A joint's motor shaft is stopped by a pin that drops beside a tooth of this disc. The disc sits loose on a Ø24 shaft, clamped between two Ø32 friction washers, and slips when the torque passes 1.4 N m. Call the lower washer's upper face z = 0. The Ø5 pin stands 25 mm from the axis; its tip is at z 2 when lifted and z 0 when dropped. The pin weighs 3.5 g, and a 1.2 N spring drives it. The shaft may float 0.3 mm toward it. From rest, the shaft must be caught within 100°. At 3,000 rpm the pin must still be able to fall fully between teeth. A fixed skirt of Ø54 surrounds the disc. It runs dry, at 0 to 45 °C outside. We need 1,800 a year.

Two demands set the number of teeth. Four catch the shaft within 90°. At 3,000 rpm the pin's circle moves at 7.85 m/s, and the free gap of about 29.7 mm stays open for 3.8 ms; from a tooth's top the pin falls through in 2.7 ms. Three teeth would allow 120°, and five leave only 2.8 ms.

The disc is laser cut from spring steel, 1.21 mm thick. That leaves 0.8 mm under the lifted pin, or 0.5 mm after the shaft's float, and the dropped pin covers almost the whole edge.

The teeth reach Ø52, inside the skirt, and taper from about 9.4 mm at the root to 4 mm at the tip. The slip torque puts 1.4 / 0.025 = 56 N on a tooth, about 27 MPa in bending at its root. The root circle is Ø33, so the washers bear on a full ring. The Ø24.2 bore lets the disc slip freely.

CAD program (CadQuery, mm):

```python
"""Brake disc. The catch disc: the brake's pin drops between two teeth. It is free on the shaft, and slips between its washers if it is caught at speed."""

import cadquery as cq

JOURNAL = 24
DISC_D, DISC, DISC_ROOT, DISC_TEETH, TOOTH_FOOT, TOOTH_TIP, DISC_PLAY = 52, 1.21, 33, 4, 10, 4, 0.2

foot, tip = DISC_ROOT / 2 - 1, DISC_D / 2
over = 1  # the flanks run on past the tip, and the outer circle trims them
end = TOOTH_TIP / 2 - over * (TOOTH_FOOT - TOOTH_TIP) / 2 / (tip - foot)

tooth = (
    cq.Workplane("XY")
    .polyline([(foot, -TOOTH_FOOT / 2), (tip + over, -end), (tip + over, end), (foot, TOOTH_FOOT / 2)])
    .close()
    .extrude(DISC)
    .intersect(cq.Workplane("XY").circle(DISC_D / 2).extrude(DISC))
)

disc = cq.Workplane("XY").circle(DISC_ROOT / 2).extrude(DISC)
for i in range(DISC_TEETH):
    disc = disc.union(tooth.rotate((0, 0, 0), (0, 0, 1), 45 + i * 360 / DISC_TEETH))

result = disc.cut(cq.Workplane("XY").circle((JOURNAL + DISC_PLAY) / 2).extrude(DISC))
```
